- The roof of a vehicle's cargo box is a bonded panel with a 15 mm foam core. This is its skin, and the same piece serves above and below the core.
- Datum: the roof's middle line, and the front of the box.
- Edge bars cover the roof's rim. At the sides they are flat only up to 455 mm from the middle; beyond that they curve down.
- In front, the flat seat starts 2.5 mm behind the datum. At the rear, the panel butts against a bar at 1,072 mm.
- Load: snow or leaning people, 1 kN/m², carried across the 910 mm width.
- Sun and rain; low weight matters, as it lies at the very top.
- 400 a year.

In a bonded panel the skins carry bending as a pull and a push, 15.5 mm apart. The load gives 0.001 × 910² / 8 = 104 N mm for each millimetre of length, hence 6.7 N/mm in each skin. Aluminium of 0.5 mm then sees only 13 MPa.

So strength doesn't set the thickness, and I keep it thin for weight: two skins of this size weigh about 2.6 kg. The price is that hail or a dropped tool will dent them.

The outline uses all of the flat seat, 910 × 1,069.5 mm, which gives the bond its full width. It has no holes, so the roof can leak only at its bonded rim. The sheet is laser-cut and painted.

The part in build123d (millimetres):

```python
"""Roof facing, drawn about its own middle, which lies 537.25 mm behind the front of the box; +y runs to the rear."""

from build123d import *

DECK_Z, SEAL_H, ROOF_Z = 570, 10, 1695
BASE_Z = DECK_Z + SEAL_H
HALF_W, BOX_Y0, BOX_Y1 = 485, 243, 1350
PROFILE_T = 2.5
EDGE_R = 30
REAR_BOX = 35
FACING_T = 0.5
CORE_T = 15
WALL_T = CORE_T + 2 * FACING_T
RIVET_Z, RIVET_Y0, RIVET_PITCH, RIVET_COUNT = 595, 348, 65, 15


def plate(outline, thickness, holes=()):
    """A flat plate on z = 0; holes are (d, x, y)."""
    with BuildPart() as flat:
        with BuildSketch():
            add(outline)
            for d, x, y in holes:
                with Locations((x, y)):
                    Circle(d / 2, mode=Mode.SUBTRACT)
        extrude(amount=thickness)
    return flat.part


REAR_JOINT_Y = BOX_Y1 - REAR_BOX
WALL_X = HALF_W - PROFILE_T
FLOOR_Z = BASE_Z + PROFILE_T
CEILING_Z = ROOF_Z - PROFILE_T - WALL_T
RIVET_Y = [RIVET_Y0 + k * RIVET_PITCH for k in range(RIVET_COUNT)]


def wall_size(name):
    """Width and height of a sandwich panel."""
    return {"side": (REAR_JOINT_Y - BOX_Y0 - PROFILE_T, ROOF_Z - EDGE_R - FLOOR_Z), "front": (2 * (WALL_X - WALL_T), CEILING_Z - FLOOR_Z),
            "roof": (2 * (HALF_W - EDGE_R), REAR_JOINT_Y - BOX_Y0 - PROFILE_T)}[name]


name = "roof"
thickness = FACING_T
rivet_hole = 0

width, height = wall_size(name)
holes = [(rivet_hole, y - BOX_Y0 - PROFILE_T - width / 2, RIVET_Z - FLOOR_Z - height / 2) for y in RIVET_Y if rivet_hole]

result = plate(Face.make_rect(width, height), thickness, holes)
```
